The titrator's rate knob and the stirrer's speed knob need a coloured cover that shows the setting. Each knob turns through 300 degrees in front of a scale whose marks start 11 mm from the axis.

The knob's front has a round recess, 13.5 mm across and 1.5 mm deep, with no key. The rim round it is 16.1 mm across; 20 grip flutes run out through its face and cut it back to 15.1 mm. Take the rim's face as datum. The cover must sit in the recess, hide its edge, and stay inside the rim so that fingers grip the knob. Nothing limits it in front. The mark must point toward the flat of the knob's D-shaped shaft.

There is no load beyond a fingertip. Expect wet gloves and wiping with cleaner. We need 4,000 a year.

This is a small coloured disc with a plug behind it, moulded in ABS so that the colour goes right through and wiping cannot wear it off.

The plug is 13.4 mm across and 1.5 mm thick. It fills the recess with 0.1 mm of play, which leaves a film for glue. The head is 15.5 mm across, so it covers the recess's edge by 1 mm all round and still stays inside the 16.1 mm rim. It overhangs the ends of the flutes by 0.2 mm, but the ribs between them, which the fingers grip, stand 0.3 mm outside it. It is 1.2 mm thick and tapers by 10 degrees. The taper alone would leave a sharp corner of 100 degrees round the front, which can catch a glove, so that corner is rounded by 0.5 mm. The mould parts under the head, and both halves draw freely.

The pointer is a groove 1 mm wide, 4.5 mm long and 0.3 mm deep, moulded in rather than printed. It stops 0.4 mm short of the rounding. Since the recess has no key, the cap is turned to the shaft's flat while the glue is wet.

CAD program (OpenSCAD, mm):

```openscad
// Knob cap. z = 0 is the floor of the knob's recess, so the rim's face lies at z = 1.5; the front looks up.

$fn = 96;

KNOB_H = 16.5;
KNOB_CAP_D = 13.5;
KNOB_CAP_SEAT = 15;

rim_z = KNOB_H - KNOB_CAP_SEAT;
rim_h = 1.2;
rim_r = KNOB_CAP_D / 2 + 1;
rim_draft = 10; // degrees
plug_r = KNOB_CAP_D / 2 - 0.05;
top_z = rim_z + rim_h;
top_r = rim_r - rim_h * tan(rim_draft);
round_r = 0.5; // so that it catches no glove
round_x = top_r - round_r * tan((90 - rim_draft) / 2);

module cap_profile() {
    polygon(concat(
        [[0, 0], [plug_r, 0], [plug_r, rim_z], [rim_r, rim_z]],
        [for (a = [rim_draft : 5 : 90])
            [round_x + round_r * cos(a), top_z - round_r + round_r * sin(a)]],
        [[0, top_z]]
    ));
}

module knob_cap() {
    difference() {
        rotate_extrude() cap_profile();
        translate([0, 4.5, top_z]) cube([1, 4.5, 0.6], center = true); // pointer
    }
}

knob_cap();
```
